A robot's lifting shaft needs a stop at each end that runs into a rubber washer, 36 mm outside, 21 mm inside, and passes up to 10.6 kN into the shaft in a runaway. The shaft is 20 mm h7 with a groove for a plain snap ring, 1.2 mm thick and 23.2 mm outside when seated; the ring's near face lies 6 mm from the plane where the stop meets the washer, and the shaft ends 4 mm beyond that face at its top. At the lower end the stop enters a 48 mm bore, and both stops must come off for service. That makes 1,600 a year, exposed to hands and room air.

Set screws on a ground shaft would slip under 10.6 kN, so the snap ring takes the blow. The collar is 6 mm thick from the washer's face to the ring, and bears on the ring's overhang, about 104 mm². The two set screw holes leave a skin of only 0.5 mm under that seat, which may dent in a runaway, so the 13 mm² over them is not counted: 10,600 N over about 91 mm² is 116 MPa, which 303 stainless bears elastically.

A counterbore 23.4 mm across and 4 mm deep encloses the 23.2 mm ring. The ring can then open only 0.1 mm a side, while its groove is 0.4 mm deep, so it cannot climb out.

Two M4 set screws, 50° apart and 3.5 mm from the striking face, only keep the collar drawn over the ring. The outside is 40 mm, which backs the whole 36 mm washer and leaves 4 mm all round in the 48 mm bore. The collar is turned, tapped, tumbled and passivated, with 0.5 mm chamfers on its end rims.

CAD program (FreeCAD, mm):

```python
"""Stop collar. A snap ring in its counterbore takes the blow; the set screws only keep the collar over the ring."""

import FreeCAD as App
import Part
from FreeCAD import Vector

LEAD_IN = 0.5
SHAFT_D = 20
COLLAR_D, COLLAR_H, COLLAR_SCREWS = 40, 10, (-25, 25)
SNAP_SEAT = (23.4, 4)
COLLAR_SCREW_Z = 3.5


def radial(angle):
    """A turn that points z outward at this angle."""
    return App.Rotation(Vector(0, 0, 1), angle) * App.Rotation(Vector(0, 1, 0), 90)


collar = Part.makeCylinder(COLLAR_D / 2, COLLAR_H)
collar = collar.cut(Part.makeCylinder(SHAFT_D / 2, COLLAR_H))
collar = collar.cut(Part.makeCylinder(SNAP_SEAT[0] / 2, SNAP_SEAT[1], Vector(0, 0, COLLAR_H - SNAP_SEAT[1])))

rims = [e for e in collar.Edges if min(abs(e.CenterOfMass.z), abs(e.CenterOfMass.z - COLLAR_H)) < 1e-4]
collar = collar.makeChamfer(LEAD_IN, rims)

for a in COLLAR_SCREWS:
    screw = Part.makeCylinder(4 / 2, COLLAR_D)
    screw.Placement = App.Placement(Vector(0, 0, COLLAR_SCREW_Z), radial(a))
    collar = collar.cut(screw)

result = collar
Part.show(result)
```
